A palletizing robot's turret turns on a reducer that pushes up through the turret's disc. This part carries the turret on that reducer's output.

Sizes are in mm from the waist axis and the disc's top face.
- The disc has a 145 opening, which must be covered between the cheeks.
- Two upright cheeks have their inner faces 60 to the near side and 103 to the far side. A cross web stands on the part, 30 to 40 behind the axis.
- Output: 118 across, its face at +3. Nine M12 screws on an 84 circle, one of them straight ahead of the axis, rise 18 above that face; an 8 mm dowel on the same circle, 60 degrees from that screw toward the near side, rises 10.
- Old grease must be let out from the output's middle; none may leak.
- An M6 cable clip goes at 66 forward, 7 near; an M6 earth screw at 20 forward, 80 far.
- Height: at most 40.
- Load: 1.6 kN m torque, 1.2 kN m tipping.
- 60 a year.

Nine M12 screws at 70 kN preload and 0.12 friction carry 9 × 70 × 0.12 × 0.042 = 3.2 kN m, twice the peak torque. They set the thickness: 3 mm of pilot and 18 mm of thread fit in a 25 mm plate.

The plate is S235, laser-cut and welded into the turret. It fills the 163 mm between the cheeks and is 149 mm long, so it laps the disc's opening by 2 mm front and back. The 118 mm pilot is milled after welding, through the disc's opening, so distortion does not tilt the turret. The screw and dowel holes are made in the same setting: two of the screw holes come out under the web, whose weld would run into threads cut before. There the drill may run a little into the web's foot.

An O-ring groove in the pilot's floor runs outside the screw circle and keeps grease from creeping out round the output. The nine screw holes lie inside that ring and go right through the plate, so the screws are set with thread locker, which seals their threads. Old grease enters a 10 mm well 14 mm off the axis. It leaves through a cross bore to the rear edge, between two screws, where an M8 thread takes a plug, sealed in the same way. Two blind M6 holes on top hold clip and earth.

The part in OpenSCAD (millimetres):

```openscad
// Turret saddle.

$fn = 96;
eps = 0.1;

LEAD_IN = 0.5;
M6_PITCH = 1;
M8_PITCH = 1.25;
OUTPUT_D = 118;
OUTPUT_PILOT = 3;
OUTPUT_PCD = 84;
OUTPUT_BOLTS = 9;
CASE_SEAT = 44;
SKIM = 1;
OUTPUT_DOWEL_ANGLE = 60;
DRIVE_DOWEL_D = 8;
LINK_DOWEL_DEPTH = 10;
// the O-ring between an output and its link
FACE_RING_BORE = 102;
FACE_CORD = 3;
FACE_GROOVE_W = 4;
FACE_GROOVE_DEPTH = 2.3;
// old grease leaves through the link; its bore lies OUTLET_DEPTH behind the output's face
OUTLET_R = 14;
OUTLET_D = 10;
OUTLET_THREAD = 11;
OUTLET_DEPTH = 11;
SADDLE_T = 25;
SADDLE_L = 149;
// output faces of the two other reducers, which the cheeks carry, to either side of the waist axis; they place the cheeks
NEAR_OUTPUT = 17;
FAR_OUTPUT = 60;
// on the saddle
CLIP_AT = [66, -32];
TURRET_EARTH = [20, 80];
LEAD_CLIP = [26, 15, 25, 6];

// inner faces
NEAR_CHEEK = NEAR_OUTPUT + CASE_SEAT - SKIM;
FAR_CHEEK = FAR_OUTPUT + CASE_SEAT - SKIM;

FACE_GROOVE_D = FACE_RING_BORE + FACE_CORD;
CLIP_SCREW = [CLIP_AT[0], CLIP_AT[1] + LEAD_CLIP[2]];

// A hole that goes down from z = 0.
module hole(diameter, depth) {
    translate([0, 0, -depth])
        cylinder(h = depth + eps, d = diameter);
}

// A fitting bore with its lead-in.
module seat(diameter, depth) {
    hole(diameter, depth);
    translate([0, 0, -LEAD_IN])
        cylinder(h = LEAD_IN + eps, r1 = diameter / 2, r2 = diameter / 2 + LEAD_IN + eps);
}

// A blind reamed hole, drilled a little deeper.
module dowel_hole(diameter, depth) {
    seat(diameter, depth);
    hole(diameter - 0.3, depth + 0.6);
}

// A blind tapped hole, drilled three pitches deeper than its thread.
module tapped(size, pitch, depth) {
    hole(size, depth);
    hole(size - pitch, depth + 3 * pitch);
}

// The pilot, the O-ring's groove, the holes and the grease outlet with which a link sits on a main reducer's output.
// The output's face lies at z = 0, with z toward the reducer; rim: how far the link reaches behind its axis.
module output_seat(rim) {
    translate([0, 0, OUTPUT_PILOT])
        seat(OUTPUT_D, OUTPUT_PILOT, $fn = 240);

    translate([0, 0, -FACE_GROOVE_DEPTH])
        linear_extrude(FACE_GROOVE_DEPTH + eps)
            difference() {
                circle(d = FACE_GROOVE_D + FACE_GROOVE_W, $fn = 240);
                circle(d = FACE_GROOVE_D - FACE_GROOVE_W, $fn = 240);
            }

    for (k = [0 : OUTPUT_BOLTS - 1])
        rotate([0, 0, 360 * k / OUTPUT_BOLTS])
            translate([OUTPUT_PCD / 2, 0, 0])
                hole(12, SADDLE_T);

    rotate([0, 0, OUTPUT_DOWEL_ANGLE])
        translate([OUTPUT_PCD / 2, 0, 0])
            dowel_hole(DRIVE_DOWEL_D, LINK_DOWEL_DEPTH);

    translate([-OUTLET_R, 0, 0])
        hole(OUTLET_D, OUTLET_DEPTH + 4);

    translate([-rim, 0, -OUTLET_DEPTH])
        rotate([0, -90, 0]) {
            hole(8, OUTLET_THREAD);
            hole(8 - M8_PITCH, rim - OUTLET_R);
        }
}

difference() {
    translate([-SADDLE_L / 2, -NEAR_CHEEK, 0])
        cube([SADDLE_L, NEAR_CHEEK + FAR_CHEEK, SADDLE_T]);

    translate([0, 0, OUTPUT_PILOT])
        rotate([180, 0, 0])
            output_seat(SADDLE_L / 2);

    for (spot = [CLIP_SCREW, TURRET_EARTH])
        translate([spot[0], spot[1], SADDLE_T])
            tapped(6, M6_PITCH, 12);
}
```
